Each of a cabinet's three doors is stopped at 110° by a stay, whose far end slides along the door frame. Please design the track for that end.

Distances run along the frame from the hinge axis. A 6 mm pin travels 7 mm in front of the frame, from 330 mm with the door shut to 155.5 mm at full swing, where the track must stop it. At the shut end it must never hold the door open. The pin hangs from the stay, and a clip on it leaves 4 mm between stay and clip for the track. The stay is 12 mm wide and the clip 11 mm across, both centred on the pin.

A push of 100 N at the door's edge, 354 mm from the hinge, acts on the stay at a 73 mm arm. The pin then pulls with 490 N toward the hinge, 29° outward from the frame.

The shut door leaves 18 mm in front of the frame. Yearly need: 1,800.

The track is a flat bar with a closed slot, whose end is the door's stop. It is laser cut from 3 mm S235, chamfered, tumbled, welded to the frame along its rear edge and powder coated. In the 4 mm between stay and clip, that thickness leaves 1 mm of float.

The stay passes 1 mm from the frame and the clip 1.5 mm, so an ordinary 2 mm fillet would reach 1 mm under the stay and catch it, and a square rear edge would leave the weld no other room. The rear edge therefore has a 1 mm chamfer above and below; the weld fills these and is dressed flush. The bar is welded on before the rim of the door opening, which stands 4.5 mm below it and would keep a torch from the lower chamfer.

The bar is 14 mm wide, so the slot lies in its middle at the pin's 7 mm, and 4 mm stays free to the shut door. The slot is 6.6 mm wide, which gives the coated edges 0.6 mm of play on the pin. At the hinge end it stops the pin exactly at 110°. At the other end its centre line runs 2 mm past the shut position, so the gasket and latch decide where the door rests.

Beyond each slot end 7.7 mm of metal remains. The pull along the bar is 490 x cos 29° = 430 N, and outward 490 x sin 29° = 240 N. Held only by its rear edge, the end at the stop bends with (430 x 3.3 + 240 x 5.2) / 60 = 44 MPa where it is 11 mm deep, behind the slot. The outward pull adds 240 / 33 = 7 MPa of tension. That makes 51 MPa, against a yield strength of 235 MPa.

CAD program (OpenSCAD, mm):

```openscad
// Stay rail. Its edge, x = 0, is welded to the door frame.
// y counts from the cabinet's middle; the hinge axis lies at y = -174.

$fn = 96;
eps = 0.01;

WIDTH = 360;
DEPTH = 395;
REAR = -205;
FRONT = REAR + DEPTH;
SIDE = WIDTH / 2;
DOOR_SWING = 110;
PIVOT = [FRONT + 9, -SIDE + 6];
STAY_AT = 110;
STAY_L = 220;
STAY_T = 3;
STAY_PIN_D = 6;
STAY_RAIL_W = 14;
STAY_RAIL_END = 11;
STAY_RAIL_R = 3;
STAY_RAIL_CHAMFER = 1;  // filled by the weld, which is dressed flush
STAY_SLOT = 6.6;
STAY_OVERRUN = 2;

// Where a stay's pin stands on the door, with the door so far open.
function stay_eye(swing = 0) = PIVOT + STAY_AT * [sin(swing), cos(swing)];

// How far along the rail the stay's other pin stands.
function stay_pin_y(swing = 0) =
    let (eye = stay_eye(swing), x = FRONT + STAY_RAIL_W / 2)
    eye.y + sqrt(pow(STAY_L, 2) - pow(eye.x - x, 2));

near = stay_pin_y(DOOR_SWING) + (STAY_SLOT - STAY_PIN_D) / 2;
far = stay_pin_y() + STAY_OVERRUN;

module outline() {
    y0 = near - STAY_RAIL_END;
    y1 = far + STAY_RAIL_END;
    hull() {
        translate([0, y0])
            square([STAY_RAIL_W - STAY_RAIL_R, y1 - y0]);
        for (y = [y0 + STAY_RAIL_R, y1 - STAY_RAIL_R])
            translate([STAY_RAIL_W - STAY_RAIL_R, y])
                circle(r = STAY_RAIL_R);
    }
}

module slot() {
    hull()
        for (y = [near, far])
            translate([STAY_RAIL_W / 2, y])
                circle(d = STAY_SLOT);
}

// Room for the weld, above and below the rear edge.
module weld_chamfers() {
    translate([0, 0, -STAY_T / 2])
        rotate([90, 0, 0])
            linear_extrude(height = WIDTH, center = true)
                for (side = [-1, 1])
                    polygon([[-eps, side * (STAY_T / 2 - STAY_RAIL_CHAMFER - eps)],
                             [STAY_RAIL_CHAMFER + eps, side * (STAY_T / 2 + eps)],
                             [-eps, side * (STAY_T / 2 + eps)]]);
}

module rail() {
    difference() {
        translate([0, 0, -STAY_T])
            linear_extrude(height = STAY_T)
                outline();
        translate([0, 0, -STAY_T - eps])
            linear_extrude(height = STAY_T + 2 * eps)
                slot();
        weld_chamfers();
    }
}

rail();
```
